The front arm of a folding drone is a channel, open below, with a motor and a rotor's gears inside. This part closes it and is what the front of the drone stands on. Origin on the rotor's axis at the height of the motor's axis; x outward, z up, mm.
1. Arm rim at z -4.2. Round pod: radius 11.8 outside, 10.85 inside. Channel: 13 wide at x -6, 11.2 at x -68. Lugs of radius 2.2 hold the two screws beside the pod. A band of radius 12.6 runs round the pod's tip, 33° to each side of x; its socket for a propeller guard, 4 wide, is open below and is to be closed.
2. 1.4 screws at (-10.1,±7.9), (10.1,0) and (-46,0).
3. Carry a bush on the rotor's axis: 3.2 across, 2 long, flange 4.2 x 0.4 with its face up at z -1.9. The shaft ends at z -4.6.
4. Hold down the motor, 8 across, from x -11.4 to -27.4, on 0.3 foam tape, and let its heat out.
5. Ground is at z -33.5. Bear 10 N sideways there.
6. Folded blades pass under the channel at z -7.6. As the arm folds, the channel's inner end swings over the body's floor, at z -5.3.
7. 400,000 a year.

The leg sets the shape. 10 N at the ground, 28.4 mm below the plate, gives 284 N mm at its root. I make it a tapered oval, 6 x 8.4 mm at the top, hollow with 0.9 mm walls. Its section modulus there is about 22 mm³, so the stress is 13 MPa, which ABS carries.

The 0.9 mm plate could not take that moment alone. Two ribs 2.8 mm high run past the leg at y ±4.7, with cross ribs between them, and lead it to the pod's three screws.

The bush is pressed into a boss on the same plate. A ring of 10.8 mm radius centres the cover in the pod, so the bush lines up with the rotor's axis. Two saddles meet the motor, and six slots under it let heat out.

It is moulded in ABS; the core forms the leg's hollow from above.

The part in CadQuery (millimetres):

```python
"""Front arm cover."""

import math
import cadquery as cq

WALL = 0.9
DRAFT = 0.6  # ribs and bosses
SIDES = (1, -1)
CLEAR_D = 1.7
FRONT_Z = 33.5  # height of the front motor axes above the ground
ARM_L = 77
RIM = -4.2
ROOT_HALF = 5.6
ARM_HALF = 6.5
ROOT_X = 7 - ARM_L
POD_R = 11.8
LUG_AT = (-10.1, 7.9)
LUG_R = 2.2
LUG_SCREWS, TIP_SCREW, BEAM_SCREW = [(LUG_AT[0], side * LUG_AT[1]) for side in SIDES], (10.1, 0), (-46, 0)
COVER_SCREWS = [*LUG_SCREWS, TIP_SCREW, BEAM_SCREW]
GUARD_BAND_R = 12.6
VENTS, VENT_Y, VENT_W = ((-13.9, 2.8), (-19.3, 4.2), (-25.3, 4.2)), 2.6, 1.7
CRADLES = (-16.25, -22.3)
FRONT_LEG = ((5.3, 0), (3, 4.2), (2.1, 2.3))
LEG_RIB_Y, LEG_RIB_H, LEG_CROSS_RIBS = 4.7, 2.8, (2.7, 7.9)
MOTOR_D = 8
MOTOR_L = 16
MOTOR_X = -11.4
CROWN_LOW = -1.0
BUSH_D = 3.2
BUSH_FLANGE_H = 0.4
COLLAR_H = 0.6
BUSH_SEAT_R = BUSH_D / 2 - 0.02
LOWER_BUSH_Z = CROWN_LOW - COLLAR_H - 0.3


def tan(degrees):
    return math.tan(math.radians(degrees))


def polar(r, degrees):
    return r * math.cos(math.radians(degrees)), r * math.sin(math.radians(degrees))


def rib(x0, x1, y0, y1, root, tip):
    """A drafted rib, or the steel of a slot, with its sizes at the tip."""
    grow = 2 * tan(DRAFT) * abs(tip - root)
    return (
        cq.Workplane("XY", origin=((x0 + x1) / 2, (y0 + y1) / 2, root))
        .rect(x1 - x0 + grow, y1 - y0 + grow)
        .extrude(tip - root, taper=DRAFT)
    )


def turned(profile):
    """An outline of (r, z) revolved about z."""
    return cq.Workplane("XZ").polyline(profile).close().revolve(360, (0, 0, 0), (0, 1, 0))


def guard_band(draft):
    """The low band on the pod's tip; it closes the arm's socket for a propeller guard from below."""
    disc = cq.Solid.makeCone(
        GUARD_BAND_R, GUARD_BAND_R - tan(draft) * WALL, WALL, cq.Vector(0, 0, RIM), cq.Vector(0, 0, -1)
    )
    return (
        cq.Workplane("XY", origin=(0, 0, RIM))
        .polyline([(2, 0), polar(16, -34), polar(16, 34)])
        .close()
        .extrude(-WALL, taper=draft)
        .intersect(cq.Workplane(obj=disc))
    )


COVER_Z = RIM - WALL


def leg(inset=0.0):
    """The cover's tapered leg; with an inset, its hollow."""
    at, top, sole = FRONT_LEG
    top_z, sole_z = RIM if inset else COVER_Z, inset - FRONT_Z
    return (
        cq.Workplane("XY", origin=(*at, top_z))
        .ellipse(top[0] - inset, top[1] - inset)
        .workplane(offset=sole_z - top_z)
        .ellipse(sole[0] - inset, sole[1] - inset)
        .loft(ruled=True)
    )


bush_seat = LOWER_BUSH_Z - BUSH_FLANGE_H
cover = (
    cq.Workplane("XY", origin=(0, 0, COVER_Z))
    .polyline([(ROOT_X + 2, -ROOT_HALF), (-6, -ARM_HALF), (-6, ARM_HALF), (ROOT_X + 2, ROOT_HALF)])
    .close()
    .extrude(WALL)
    .pushPoints([(0, 0)])
    .circle(POD_R)
    .extrude(WALL)
    .pushPoints(LUG_SCREWS)
    .circle(LUG_R)
    .extrude(WALL)
    .union(guard_band(0.5))
    .union(leg())
)
cover = cover.faces("<Z").edges().fillet(0.6)

# a pilot ring centres the cover in the pod, open toward the motor and the tip's screw
r = POD_R - WALL - 0.1
ring = turned([(r - 1.2, RIM), (r, RIM), (r - 0.13, RIM + 1), (r - 0.35, RIM + 1.3), (r - 1.15, RIM + 1.3)])
ring = ring.cut(rib(-12, 12, -3.4, 3.4, RIM + 2, RIM - 1)).cut(rib(-12, -6.5, -10, 10, RIM + 2, RIM - 1))
cover = cover.union(ring)

motor = (
    cq.Workplane("YZ", origin=(MOTOR_X, 0, 0))
    .circle(MOTOR_D / 2 - 0.04)  # the cradles grip the can
    .extrude(-MOTOR_L)
)
for x in CRADLES:
    cover = cover.union(rib(x - WALL / 2, x + WALL / 2, -3.2, 3.2, RIM, RIM + 1.3).cut(motor))

boss_r, boss_h = BUSH_D / 2 + WALL + 0.1, bush_seat - RIM
boss = cq.Solid.makeCone(boss_r + tan(DRAFT) * boss_h, boss_r, boss_h, cq.Vector(0, 0, RIM), cq.Vector(0, 0, 1))
cover = cover.union(cq.Workplane(obj=boss))

# a frame of ribs carries a knock on the leg to the pod's three screws
for side in SIDES:
    y = side * LEG_RIB_Y
    cover = cover.union(rib(-8.8, 8.4, y - WALL / 2, y + WALL / 2, RIM, RIM + LEG_RIB_H))
for x in LEG_CROSS_RIBS:
    cover = cover.union(rib(x - WALL / 2, x + WALL / 2, -LEG_RIB_Y, LEG_RIB_Y, RIM, bush_seat))

bush_bore = turned([
    (0, COVER_Z - 1), (1.1, COVER_Z - 1), (1.1, RIM + 0.2), (BUSH_SEAT_R, RIM + 0.2), (BUSH_SEAT_R, bush_seat - 0.3),
    (BUSH_D / 2 + 0.25, bush_seat), (0, bush_seat),
])
cover = cover.cut(bush_bore).cut(leg(WALL))
for x, length in VENTS:
    cover = cover.pushPoints([(x, VENT_Y), (x, -VENT_Y)]).slot2D(length, VENT_W).cutBlind(WALL)
cover = cover.pushPoints(COVER_SCREWS).circle(CLEAR_D / 2).cutBlind(WALL)

result = cover
```
